A curved machine door has a side arch at each edge, 35 mm deep and 758 mm apart. This bar joins them at the top and carries the hinge and the window's upper edge. We build 40 doors a year.

Datum: halfway between the arches, at the middle of their depth; y toward the hinge, z outward.

- Arches: two M6 screws into each end of the bar, at y = −3.5 and 10.
- Window: 4 mm pane with gasket, 6.2 mm together, centred on z = 0. Its edge is at y = −10.5.
- Hinge leaf: 3 mm thick, lying at z = 10; six M4 screws at y = 0, 136 mm apart. Its axis is at y = 20.9, z = 15.2.
- The fixed frame begins beyond y = 23.5.

A gas spring puts 550 N on the hinge near each end. The leaf should not stand above the arches. Oil mist reaches the inside.

The spring's force acts at most 26 mm from the bar's centre, so it twists each end with 550 × 0.026 = 14 N m. One screw could only resist that by friction. Two, 13.5 mm apart, take it as about 1.1 kN each across the screw.

The section is constant, so the bar is sawn from an aluminium extrusion to 758 mm, drilled and tapped in a jig, and anodised. It is 35 mm wide but only 20 mm thick. Its outer face then lies 7.5 mm below that of the arches, which hides the 3 mm leaf.

A groove 6.2 mm wide and 8 mm deep takes the pane and gasket, with 1 mm spare beyond the pane's edge. The inner M6 thread passes 3 mm from the groove's floor. End threads are 19 mm deep and stop short of the outermost hinge screws, whose threads are 9 mm deep.

The model, in build123d:

```python
"""Door hinge bar."""

from build123d import *

RIGHT, BACK, UP = Vector(1, 0, 0), Vector(0, 1, 0), Vector(0, 0, 1)
LEFT = -RIGHT
DOWN = -UP


def grid(xs, ys, zs):
    """Every point of the given coordinates; each is one number or several."""
    many = lambda v: v if isinstance(v, (tuple, list, range)) else (v,)
    return [Vector(x, y, z) for x in many(xs) for y in many(ys) for z in many(zs)]


def facing(at, way, across=None):
    """The plane at a point whose normal is way."""
    return Plane(at, x_dir=across or (BACK if abs(way.X) > 0.99 else (RIGHT - way * way.X).normalized()), z_dir=way)


PITCH = {3: 0.5, 4: 0.7, 5: 0.8, 6: 1, 8: 1.25, 10: 1.5, 12: 1.75, 16: 2}
TAP_DRILL = {3: 2.5, 4: 3.3, 5: 4.2, 6: 5, 8: 6.8, 16: 14}
WIDTH = 900
BAR = 35
GROOVE = 6.2
GROOVE_DEEP = 8
INNER_X = WIDTH / 2 - BAR
END_THREAD = 19
DOOR_X = INNER_X - 1 - BAR / 2
HINGE_BAR = 20
HINGE_SCREWS, HINGE_BAR_SCREWS = grid(range(-340, 341, 136), 0, 0), grid(0, (-3.5, 10), 0)  # two in each end of a bar bear the gas springs' twist
STANDING = (Align.CENTER, Align.CENTER, Align.MIN)


def boss(points, way, d, length, mode=Mode.ADD):
    with Locations(*(facing(p, way) for p in points)):
        Cylinder(d / 2, length, align=STANDING, mode=mode)


def recess(points, way, d, depth):
    """A round pocket or window that is milled, turned or laser-cut."""
    boss(points, way, d, depth, Mode.SUBTRACT)


def tapped(points, way, size, depth, through=False, pitch=None):
    """A thread at its major diameter; a blind one is drilled 2.5 pitches deeper."""
    recess(points, way, size, depth)
    if not through:
        recess(points, way, TAP_DRILL[size], depth + 2.5 * PITCH[size])


def outline(points, radii=None):
    """A closed sketch through the points; radii rounds the corners that it names by their index."""
    with BuildSketch() as sketch:
        with BuildLine():
            Polyline(*points, close=True)
        make_face()
        for index, radius in (radii or {}).items():
            fillet(sketch.vertices().sort_by_distance((*points[index], 0))[0], radius)
    return sketch.sketch


def hinge_bar_section():
    half, thick, deep, groove = BAR / 2, HINGE_BAR / 2, GROOVE_DEEP, GROOVE / 2
    return outline([(half, -thick), (half, thick), (-half, thick), (-half, groove), (deep - half, groove), (deep - half, -groove), (-half, -groove), (-half, -thick)], dict.fromkeys((0, 1, 2, 7), 1.5))


length = 2 * DOOR_X - BAR

with BuildPart() as part:
    extrude(Plane.YZ * hinge_bar_section(), amount=length / 2, dir=RIGHT, both=True)
    for way in (RIGHT, LEFT):
        tapped([p - way * (length / 2) for p in HINGE_BAR_SCREWS], way, 6, END_THREAD)
    tapped([p + UP * (HINGE_BAR / 2) for p in HINGE_SCREWS], DOWN, 4, 9)

result = part.part
```
